On each side of a 1:12 dollhouse bedside table, a rail joins the front leg to the rear leg and guides the drawer. The same piece should fit left and right; 10,000 are needed a year.

Heights are from the floor, widths from the legs' inner faces.
- The legs' facing sides are 23.5 mm apart, 5.5 mm wide and flat from 42.5 to 60 mm.
- The table top rests at 60 mm.
- The drawer runs between 48.5 and 59.4 mm. The rail's guiding face must be flush with the legs' inner faces.
- A drawer floor lies between 47 and 48.5 mm, and its edge should be hidden from the side.
- Load: a 2 N shove at a foot, front to back, which the joint must take without help from other pieces.
- Indoor use in a heated room.

A plain strip does this job: 23.5 mm long, 14 mm high and 2.5 mm thick, in maple, sawn to a stop and later painted. With no groove or shoulder, it fits either side and either way round.

The height comes from the shove at the foot. About the rail's mid-height, 53 mm up, 2 N gives 106 N·mm. The 14 x 2.5 mm end has a section modulus of 82 mm³, so the glued butt joint sees 1.3 MPa. I expect end grain to hold about twice that, and a sample joint should confirm it.

The rail reaches from 46 mm up to the table top, so it also covers the edge of the drawer floor. At 2.5 mm thick and flush on the inside, it sits 3 mm back from the leg's outer face, and the leg stands out clearly.

The model, in FreeCAD:

```python
"""Side rail. z = 0 is its lower edge, 46 mm above the floor; x (thickness) and y (length) are centred on the rail."""

import FreeCAD as App
import Part
from FreeCAD import Vector

DEPTH = 38
HEIGHT = 63.5
TOP_T = 3.5
FRONT_OVERHANG = 3.5
LEG = 5.5
LEG_H = HEIGHT - TOP_T
LEG_Y = (DEPTH - FRONT_OVERHANG - LEG) / 2
SPAN_Y = 2 * LEG_Y - LEG
RAIL_T, SIDE_RAIL_Z = 2.5, 46
x = RAIL_T
y = SPAN_Y
z = LEG_H - SIDE_RAIL_Z

result = Part.makeBox(x, y, z, Vector(-x / 2, -y / 2, 0))
Part.show(result)
```
